Front left corner cover of a demolition robot's upper body. Datum: slewing axis and the deck's top face; x forward, y left, z up.

- It stands on the deck's edge, which runs at y 396.5 to x 410, then slants to (505, 234), then straight across. A lug welded inside its side at x 365 is screwed down from under the deck.
- The boom works beside it: nothing inside y 120.
- A door ends on the side along a slanted line, from x 302.5 at z 0 up to x 466 at z 232. On the front it slopes at 60° from level and ends at z 232; the cover must carry that slope on, from x 467 at z 230.
- A flush work lamp, 119 × 39 mm, sits in it from behind, on two M5 studs welded to its inside. It should light the ground ahead and outward, about 30° below level.
- Rubble, dust and spray fall on it, and it must shed them. It cannot seal: its inner side is open to the boom's slot, through which the oil cooler draws its air.
- 30 a year.

At 30 a year a pressing tool or a mould is not worth its price, so the shape is built from flat facets that a laser and a press brake can make. S235 of 3 mm stands up to rubble and can be beaten straight.

Four facets do the job: the 60° slope, the upright side, an undercut front, and a slanted corner between them. The slope ends at z 85, ahead of the deck, and the front falls back under it to the deck's edge. Tilting the corner facet the same way makes it look forward, outward and 29° down, which is where the lamp should shine. Its window is 120 × 40 mm, half a millimetre clear all round.

Three edges are folded, with 5 mm inside radius. The two that a single blank cannot close are left as open corners for welding. Where two folds meet, small notches keep the sheet from tearing. About three millimetres remain to the door all along its edge. Dust and spray get in there and from the boom's side, so what stands behind the cover must be sealed by itself.

The model, in build123d:

```python
"""Left nose, drawn as the right one and mirrored. z counts from the floor here: the deck's top face is at 790."""

import math
from build123d import *

BEND_R = {3: 5, 4: 8, 5: 10, 6: 14, 8: 18, 10: 24, 12: 30}  # inside bend radius for each thickness
RING_Z = 695
RING_H = 50
RING_STEP = 20
DECK_Z, DECK_T = RING_Z + RING_H + RING_STEP, 25
DECK_TOP = DECK_Z + DECK_T
COVER_T = 3
SEAM = 0.5
BODY_Y = 400
BODY_TOP = 1570
SLOT_Y = 120
BROW_X, NOSE_SEAM_Z, CHEEK_Z, NOSE_Z, NOSE_Y = 150, 1020, 945, 875, 250
FRONT_SLOPE = 60  # of the covers' front, from level
NOSE_SEAM_X, NOSE_SIDE_X, CHIN_X = 305, 410, 505  # at the deck
LAMP_WINDOW = (120, 40)


def facet_plane(corners):
    """The plane of a facet whose corners run anticlockwise seen from outside: x along its first edge, z outward."""
    spots = [Vector(c) for c in corners]
    out = sum((a.cross(b) for a, b in zip(spots, spots[1:] + spots[:1])), Vector())
    return Plane(origin=spots[0], x_dir=spots[1] - spots[0], z_dir=out)


def faceted(facets, bends, t=COVER_T):
    """A cover folded from one blank. facets: corners on its outside; bends: the edges that are folded. Other shared edges are left open for a corner weld."""
    planes, r = [facet_plane(f) for f in facets], BEND_R[t]
    owner = {(a, b): k for k, f in enumerate(facets) for a, b in zip(f, f[1:] + f[:1])}
    folds, walls, roots = {frozenset(b) for b in bends}, [], {}
    for facet, plane in zip(facets, planes):
        edges, lines = list(zip(facet, facet[1:] + facet[:1])), []
        for a, b in edges:
            lean = math.tan(math.radians(plane.z_dir.get_angle(planes[owner[b, a]].z_dir)) / 2) if (b, a) in owner else 0
            way = (Vector(b) - Vector(a)).normalized()
            inset = (r + t) * lean if frozenset((a, b)) in folds else t * lean + SEAM
            lines.append((Vector(a) + plane.z_dir.cross(way) * inset, way))
        corners = [p + u * ((q - p).cross(v).dot(plane.z_dir) / u.cross(v).dot(plane.z_dir)) for (p, u), (q, v) in zip(lines[-1:] + lines[:-1], lines)]
        roots.update(zip(edges, zip(corners, corners[1:] + corners[:1])))
        walls.append(Solid.extrude(Face(Wire.make_polygon(corners)), plane.z_dir * -t))
    for a, b in bends:
        out, beyond = planes[owner[a, b]].z_dir, planes[owner[b, a]].z_dir
        (p, q), way = roots[a, b], (Vector(b) - Vector(a)).normalized()
        end, start = [(s - p).dot(way) for s in roots[b, a]]
        relief = [t / 2 * (sum(corner in fold for fold in folds) > 1) for corner in (a, b)]  # a notch where two bends meet
        first, last = p + way * (max(start, 0) + relief[0]), p + way * (min(end, (q - p).length) - relief[1])
        section = Face(Wire.make_polygon([first, last, last - out * t, first - out * t]))
        walls.append(Solid.revolve(section, out.get_angle(beyond), Axis(p - out * (r + t), out.cross(beyond))))
    with BuildPart() as cover:
        add(walls)
    return cover.part


def slope_x(z):
    return BROW_X + (BODY_TOP - z) / math.tan(math.radians(FRONT_SLOPE))


LAMP_FACET = [(NOSE_SIDE_X, -BODY_Y, DECK_TOP), (slope_x(NOSE_Z), -NOSE_Y, NOSE_Z), (slope_x(CHEEK_Z), -BODY_Y, CHEEK_Z)]
LAMP_PLANE = facet_plane(LAMP_FACET)
CHIN_Y = BODY_Y + (CHIN_X - NOSE_SIDE_X) * LAMP_PLANE.z_dir.X / LAMP_PLANE.z_dir.Y
LAMP = Location(Plane(origin=LAMP_PLANE.origin, x_dir=(CHIN_X - NOSE_SIDE_X, BODY_Y - CHIN_Y, 0), z_dir=LAMP_PLANE.z_dir)) * Pos(122, 50)


def make_right_nose():
    foot, peak, cheek = LAMP_FACET
    seam, chin, inner = (slope_x(NOSE_SEAM_Z), -BODY_Y, NOSE_SEAM_Z), (CHIN_X, -CHIN_Y, DECK_TOP), (peak[0], -SLOT_Y, NOSE_Z)
    slope = [seam, cheek, peak, inner, (seam[0], -SLOT_Y, NOSE_SEAM_Z)]
    side = [(NOSE_SEAM_X, -BODY_Y, DECK_TOP), foot, cheek, seam]
    with BuildPart() as nose:
        add(faceted([slope, side, [foot, chin, peak, cheek], [chin, (CHIN_X, -SLOT_Y, DECK_TOP), inner, peak]], [(seam, cheek), (cheek, peak), (peak, inner)]))
        with BuildSketch(Plane(LAMP)):
            RectangleRounded(*LAMP_WINDOW, 4)
        extrude(amount=-COVER_T, mode=Mode.SUBTRACT)
    return nose.part


piece = make_right_nose()
about = Plane.XZ

with BuildPart() as mirrored:
    add(mirror(piece, about=about, mode=Mode.PRIVATE))

result = mirrored.part
```
